A telescopic underwater boom, 450 wide and 590 high outside with 35 mm corners, needs a tail closure that also holds two fixed pipes. Heights here count from a datum 60 mm below the boom's underside, and sideways sizes from its middle. The slurry pipe (101.6 mm) runs at 140 sideways, 915 up; the water pipe (41 mm) at 20 sideways, 1018 up. Each is lined up on assembly and held by a tapped ring: 160 mm across with six M8 on radius 68, and 90 mm across with four M8 on radius 35. Pressures of 4 and 10 bar push the pipes rearward with 3.2 and 1.3 kN. Eight hoses and leads enter through a plastic guide with a 288 × 328 mm opening centred 395 up, held by M12 screws at ±170, 260 and 530 up. Yearly need: four.

One flat plate can close the box and rise above it to carry both pipes, so it is laser-cut from 20 mm S355 and welded on. The outline follows the boom below, then narrows to lobes of radius 85 and 50 around the pipes, 5 mm more than their rings.

The pipes' thrust bends the plate where it leaves the boom. At 670 up it is 265 mm wide: 3.2 kN × 245 mm plus 1.3 kN × 348 mm gives about 70 MPa.

Lining up needs play. The pipe holes are 3 mm larger than the pipes, and the M8 screws pass through 9 mm holes, so each ring can shift before it is tightened.

The hose window is 300 × 340 mm with 50 mm corners. That is 6 mm wider than the guide's opening on every side, so hoses rub on plastic and not on a steel edge. The guide's four M12 threads are cut in the plate.

The part in CadQuery (millimetres):

```python
"""Boom end. Closes the tail, lets the hoses in, and carries the two fixed pipes.
Drawn lying flat: x runs sideways from the boom's middle, y is the height over the datum, and z runs forward from the rear face."""

import cadquery as cq
from math import acos, atan2, cos, hypot, radians, sin

CLEAR = {4: 4.5, 6: 6.6, 8: 9, 10: 11, 12: 13.5, 16: 17.5, 20: 22, 24: 26}  # ISO 273
PLATE = 20


def polar(r, angle):
    return r * cos(radians(angle)), r * sin(radians(angle))


def ring_of(r, count, first=0):
    return [polar(r, first + 360 * k / count) for k in range(count)]


def grid(xs, ys):
    return [(x, y) for x in xs for y in ys]


def pm(value):
    return -value, value


SLURRY, WATER = (140, 915), (20, 1018)  # x and y of the pipes' middles
SLURRY_TUBE = 101.6
WATER_TUBE = 41
SLURRY_MOUNT, WATER_MOUNT = (80, ring_of(68, 6, 30)), (45, ring_of(35, 4, 45))  # radius, screws: each tube is lined up before these are tightened, and can be renewed
MOUNT_PLAY = 3
BOOM_LOW = 60
BOOM_HIGH = 650
BOOM_MID = (BOOM_LOW + BOOM_HIGH) / 2
HOSE_WINDOW = (0, BOOM_MID + 40, 300, 340, 50)
GUIDE_BOLTS = grid(pm(170), (260, 530))


def tangents(corners):
    """The straight runs of a belt laid anticlockwise round circles (x, y, r)."""
    runs = []
    for (x0, y0, r0), (x1, y1, r1) in zip(corners, corners[1:] + corners[:1]):
        out = atan2(y1 - y0, x1 - x0) - acos((r0 - r1) / hypot(x1 - x0, y1 - y0))
        normal = cq.Vector(cos(out), sin(out))
        runs.append((cq.Vector(x0, y0) + normal * r0, cq.Vector(x1, y1) + normal * r1))
    return runs


def belt(corners):
    """The outline of that belt; a radius of 0 gives a sharp corner."""
    runs = tangents(corners)
    start = runs[-1][1]
    outline = cq.Workplane("XY").moveTo(start.x, start.y)
    for (x, y, r), (a, b), (c, d) in zip(corners, runs[-1:] + runs, runs):
        if r:
            middle = cq.Vector(x, y) + ((b - a).normalized() - (d - c).normalized()).normalized() * r
            outline = outline.threePointArc((middle.x, middle.y), (c.x, c.y))
        outline = outline.lineTo(d.x, d.y)
    return outline.close()


def window(x, y, w, h, r):
    return cq.Workplane("XY").moveTo(x, y).rect(w, h).extrude(PLATE).edges("|Z").fillet(r)


def moved(points, dx, dy):
    return [(x + dx, y + dy) for x, y in points]


plate = (
    belt([(-190, BOOM_LOW + 35, 35), (190, BOOM_LOW + 35, 35), (*SLURRY, 85), (*WATER, 50), (-40, BOOM_HIGH + 20, 0), (-190, BOOM_HIGH - 35, 35)])
    .extrude(PLATE)
    .cut(window(*HOSE_WINDOW))
    .pushPoints(GUIDE_BOLTS)
    .circle(12 / 2)
    .cutBlind(PLATE)
)
for tube, centre, (_, screws) in ((SLURRY_TUBE, SLURRY, SLURRY_MOUNT), (WATER_TUBE, WATER, WATER_MOUNT)):
    plate = (
        plate.pushPoints([centre])
        .circle((tube + MOUNT_PLAY) / 2)
        .cutBlind(PLATE)
        .pushPoints(moved(screws, *centre))
        .circle(CLEAR[8] / 2)
        .cutBlind(PLATE)
    )

result = plate
```
